Seal needed between a suction head and the plate that closes it from below. Both are aluminium with flat faces, 215 × 340 mm, corners rounded to 6 mm.

The head's chamber opens in the middle of its face: 167 × 292 mm, with 12 mm corner radii. That leaves a wall 24 mm wide all round. Ten M4 screws clamp the plate to this wall. From the centre they are at (±95.5, ±50), (±95.5, ±150) and (0, ±158).

Inside there is up to 0.6 bar of vacuum, and outside dusty, damp air. The chamber's opening must stay free, as all the air passes through it. The plate comes off for cleaning, and the seal should survive that. 1,500 a year.

Flat faces and a wide wall call for a flat ring, cut from NBR sheet. At 1,500 a year a steel-rule die pays, and cuts outline, window and holes in one stroke.

The ring covers the whole wall: 215 × 340 mm outside, with a window of 167 × 292 mm that matches the chamber, so no rubber hangs in the air's way.

The sheet is 1.5 mm thick. Solid rubber gives only by bulging at its edges, and in a ring this wide and thin it hardly can. Ten M4 screws of about 2 kN each press on 24,200 mm² with 0.8 MPa, which takes off a few hundredths of a millimetre at most. That fills the marks of milling, but not a warped face: both faces must be flat to 0.05 mm from screw to screw. The screws are about 100 mm apart and the vacuum pulls the plate on, so it presses on the ring all round.

Its ten holes are 5 mm, 1 mm more than the screws, so that it drops over them without being pulled out of shape. It is not glued, and comes off whole with the plate.

CAD program (build123d, mm):

```python
"""Head gasket."""

import math
from collections import namedtuple
from build123d import *

Z = Vector(0, 0, 1)


def polar(r, angle, centre=(0, 0)):
    return centre[0] + r * math.cos(math.radians(angle)), centre[1] + r * math.sin(math.radians(angle))


def circle_of(d, count, start=0, centre=(0, 0)):
    return [polar(d / 2, start + 360 * k / count, centre) for k in range(count)]


def grid(us, vs):
    return [(u, v) for u in us for v in vs]


def both(*values):
    return [s * v for v in values for s in (-1, 1)]


CENTRE = [(0, 0)]
PITCH = {3: 0.5, 4: 0.7, 5: 0.8, 6: 1, 8: 1.25, 10: 1.5, 12: 1.75, 16: 2, 20: 1.5, 24: 3}  # coarse, but for M20, which has a fine pitch
CLEAR = {3: 3.4, 4: 4.5, 5: 5.5, 6: 6.6, 8: 9, 10: 11, 12: 13.5, 16: 17.5, 24: 26}
LEAD_IN = 1
DRILL_POINT, JIG_POINT = 140, 118
PEDESTAL = 900
TOP_HOLE = 420
TOP_PLATE = 32
FOOT, FOOT_THICK, ANCHOR_AT = 300, 20, 120
PLINTH = [(300, -250, 32), (300, 250, 32), (255, 305, 32), (-255, 305, 32), (-300, 250, 32), (-300, -250, 32), (-255, -305, 32), (255, -305, 32)]
BOX_OUTLINE = [(-290, -175, 32), (-290, 175, 32), (-690, 175, 32), (-690, -175, 32)]
HATCH = (325, 310)
PANEL_WINDOW = (290, 104)
COVER_LAP, SCREW_LAP, SHEET = 22, 11, 3
GASKET = 1.5
BAY_AT = -487.5
BAY_FLOOR = (455, 410)
FLOOR_SCREWS = grid((-190, -95, 0, 95, 190), both(196)) + grid(both(220), both(50, 145))
PLINTH_SCREWS = grid([321], both(150)) + grid(both(150), both(326))
STOP_ANGLE = 50
STOP_R = 385
MAST_X = 394
MAST = 60
BRACKET_FOOT, HOSE_EYE, HOSE_RISE, HOSE_GUIDE, BRACKET_THICK = (MAST_X + MAST / 2, 215), (520, 320), 60, (730, 330), 6
RING_BAR = 12
CAN_D = 219
CAN_WALL = 8
CAN_HEAD = 20
TRUSS_END = 610
END_PLATE = (120, 390, 8)
RAIL_Y = 110
RAIL_SCREWS = (505, 532, 559)
HEAD = (215, 340, 35)
HEAD_WALL = 24
SUCTION_SHEET, FOAM, SUCTION_HOLES = 4, 20, grid(range(-72, 73, 36), range(-126, 127, 36))
HOOK_THICK = 8
HOOK_OUTLINE = [(0, 0, 24), (175, -4, 8), (244, 4, -8), (264, -26, 5), (260, 32, 10), (165, 48, -30)]
HOOK_SHAFT_D = 20
CLAMP_SCREW = 46
CLAMP_TAB = (30, 112, 8)
POWER_AT, POWER_CUT, POWER_SCREWS = (0, 22), (112, 36), grid(both(65), both(16))
ROUND_SOCKETS = {"signal": ((-108, 22), 20), "tool": ((-40, -30), 16), "air": ((0, -30), 20)}
BUTTONS, EARTH_AT = grid((100, 128), (-22, 22)), (-112, -28)
GUARD_AT, GUARD, GUARD_WELL = (114, 0), (66, 84, 15), 20
SMB_AT = (-520, 88)
SMB_HOLES = grid(both(69), both(39)) + grid([0], both(39))
BRAKE_AT = (-540, -100)
BRAKE_HOLES = grid(both(49), both(24)) + grid([0], both(24))
BATTERY_AT, BATTERY_HOLES = (-430, -110), grid([0], both(38))


def lap_screws(window, us, vs):
    """Screws round an opening: at its corners, and at us and vs along its sides."""
    u, v = window[0] / 2 + SCREW_LAP, window[1] / 2 + SCREW_LAP
    return grid([-u, *us, u], both(v)) + grid(both(u), vs)


HATCH_SCREWS, PANEL_SCREWS = lap_screws(HATCH, both(58), both(55)), lap_screws(PANEL_WINDOW, both(52), [])
SUCTION_SCREWS = grid(both((HEAD[0] - HEAD_WALL) / 2), both(50, 150)) + grid([0], both((HEAD[1] - HEAD_WALL) / 2))


def outline(circles, inset=0):
    """The face inside a band drawn anticlockwise round the circles."""
    circles = [(Vector(x, y), r - inset) for x, y, r in circles]
    if len(circles) == 1:
        return Face(Wire.make_circle(circles[0][1], Plane(circles[0][0])))
    pairs = list(zip(circles, circles[1:] + circles[:1]))
    normals = [math.atan2((q - p).Y, (q - p).X) - math.acos((r - s) / (q - p).length) for (p, r), (q, s) in pairs]
    out, edges = lambda a: Vector(math.cos(a), math.sin(a)), []
    for ((p, r), (q, s)), a, b in zip(pairs, normals, normals[1:] + normals[:1]):
        turn = (b - a) % math.tau if s > 0 else -((a - b) % math.tau)
        edges += [Edge.make_line(p + out(a) * r, q + out(a) * s), Edge.make_three_point_arc(*(q + out(a + turn * f) * s for f in (0, 0.5, 1)))]
    return Face(Wire(edges))


def oblong(long, wide, r, at=(0, 0)):
    """The circles of a rectangle with round corners."""
    return [(at[0] + u * (long / 2 - r), at[1] + v * (wide / 2 - r), r) for u, v in ((1, -1), (1, 1), (-1, 1), (-1, -1))]


def turned(profile):
    """A closed profile of (diameter, z) revolved about z."""
    return Solid.revolve(Face(Wire.make_polygon([(d / 2, 0, z) for d, z in profile])), 360, Axis.Z)


def drilled_to(h):
    """The drill that a hole takes, and the depth of its full diameter."""
    if h.kind.startswith("tap"):
        return round(h.d - PITCH[h.d], 2), h.depth + (3 * PITCH[h.d] if h.kind == "tap" else 0)
    return (h.d - 0.3, h.depth + 2) if h.kind == "ream" else (h.d, h.depth)


def cut_holes(*patterns):
    """Cuts patterns of holes in the piece that is being built."""
    for h in patterns:
        wall = [(h.d + 2 * LEAD_IN, 0), (h.d, -LEAD_IN)] if h.kind == "seat" else [(h.d, 0)]
        wall.append((h.d, -h.depth))
        d, deep = drilled_to(h)
        if h.kind in ("tap", "ream"):
            wall += [(d, -h.depth), (d, -deep)]
        point = d / 2 / math.tan(math.radians((JIG_POINT if h.kind in ("blind", "dowel") else DRILL_POINT) / 2)) if h.kind in ("tap", "ream", "blind", "dowel") else 0
        tool = turned([(0, 0), *wall, (0, -deep - point)])
        add([Plane(mouth, z_dir=h.out).location * tool for mouth in h.mouths], mode=Mode.SUBTRACT)


CAN_BORE = CAN_D - 2 * CAN_WALL
HEAD_ROOM = oblong(HEAD[0] - 2 * HEAD_WALL, HEAD[1] - 2 * HEAD_WALL, 12)
Flat = namedtuple("Flat", "thick outlines windows holes")


def lid(window):
    return oblong(window[0] + 2 * COVER_LAP, window[1] + 2 * COVER_LAP, 12)


def shifted(spots, by):
    return [(x + by[0], y + by[1]) for x, y in spots]


STANDOFFS = shifted(SMB_HOLES, SMB_AT) + shifted(BRAKE_HOLES, BRAKE_AT) + shifted(BATTERY_HOLES, BATTERY_AT)
GUARD_SCREWS = shifted(grid(both(14), [0]), GUARD_AT)
EYE_SCREWS, RING_SLOT = circle_of(2 * CLAMP_SCREW, 2, HOSE_RISE - 90, HOSE_EYE), shifted(grid(both(36), [0]), HOSE_GUIDE)
FLATS = {
    "Pedestal foot": Flat(FOOT_THICK, [oblong(FOOT, FOOT, 15)], [], [(22, grid(both(ANCHOR_AT), both(ANCHOR_AT))), (30, CENTRE)]),
    "Pedestal top": Flat(TOP_PLATE, [oblong(PEDESTAL, PEDESTAL, 20)], [], [(TOP_HOLE, CENTRE)]),
    "Balancer head": Flat(CAN_HEAD, [[(0, 0, CAN_BORE / 2 - 0.1)]], [], []),
    "Floor plate": Flat(SHEET, [oblong(*BAY_FLOOR, 30)], [], [(7, FLOOR_SCREWS), (4.2, shifted(STANDOFFS, (-BAY_AT, 0)))]),
    "Floor gasket": Flat(GASKET, [oblong(*BAY_FLOOR, 30)], [oblong(BAY_FLOOR[0] - 36, BAY_FLOOR[1] - 40, 10)], [(7, FLOOR_SCREWS)]),
    "Plinth plate": Flat(SHEET, [[(x, y, r - 2) for x, y, r in PLINTH]], [BOX_OUTLINE], [(7, PLINTH_SCREWS), (30, [(60, 0), polar(STOP_R, STOP_ANGLE)])]),
    "Button guard": Flat(GUARD[2], [oblong(*GUARD[:2], 10, GUARD_AT)], [], [(GUARD_WELL, BUTTONS)]),
    "Hatch cover": Flat(SHEET, [lid(HATCH)], [], [(7, HATCH_SCREWS)]),
    "Hatch gasket": Flat(GASKET, [lid(HATCH)], [oblong(*HATCH, 20)], [(7, HATCH_SCREWS)]),
    "Connector plate": Flat(SHEET, [lid(PANEL_WINDOW)], [oblong(*POWER_CUT, 3, POWER_AT)],
                            [(7, PANEL_SCREWS), (CLEAR[4], shifted(POWER_SCREWS, POWER_AT) + GUARD_SCREWS), (12.4, BUTTONS), (CLEAR[6], [EARTH_AT]), *[(d + 0.4, [at]) for at, d in ROUND_SOCKETS.values()]]),
    "Connector gasket": Flat(GASKET, [lid(PANEL_WINDOW)], [oblong(*PANEL_WINDOW, 14)], [(7, PANEL_SCREWS)]),
    "Hose bracket": Flat(BRACKET_THICK, [[(*BRACKET_FOOT, 18), *((*at, 18) for at in EYE_SCREWS)], [(*HOSE_EYE, 14), (*RING_SLOT[1], 22)]], [[(*at, RING_BAR / 2 + 0.1) for at in RING_SLOT]], [(CLEAR[6], EYE_SCREWS)]),
    "End plate": Flat(END_PLATE[2], [oblong(*END_PLATE[:2], 6, (TRUSS_END - 5 - END_PLATE[0] / 2, 0))], [], [(CLEAR[8], grid(RAIL_SCREWS, (-RAIL_Y, 0, RAIL_Y)))]),
    "Clamp tab": Flat(CLAMP_TAB[2], [oblong(*CLAMP_TAB[:2], 6)], [], []),
    "Head gasket": Flat(GASKET, [oblong(*HEAD[:2], 6)], [HEAD_ROOM], [(5, SUCTION_SCREWS)]),
    "Suction plate": Flat(SUCTION_SHEET, [oblong(*HEAD[:2], 6)], [], [(CLEAR[4], SUCTION_SCREWS)]),
    "Foam pad": Flat(FOAM, [oblong(*HEAD[:2], 6)], [], [(24, SUCTION_HOLES), (16, SUCTION_SCREWS)]),
    "Pallet hook": Flat(HOOK_THICK, [HOOK_OUTLINE], [], [(HOOK_SHAFT_D + 0.2, CENTRE)])}


def flat_face(name):
    flat = FLATS[name]
    with BuildSketch() as sketch:
        add([outline(o) for o in flat.outlines])
        for window in flat.windows:
            add(outline(window), mode=Mode.SUBTRACT)
        for d, spots in flat.holes:
            with Locations(*spots):
                Circle(d / 2, mode=Mode.SUBTRACT)
    return sketch.face()


def make_flat(name, *holes):
    with BuildPart() as part:
        extrude(flat_face(name), FLATS[name].thick, dir=Z)
        cut_holes(*holes)
    return part.part


result = make_flat('Head gasket')
```
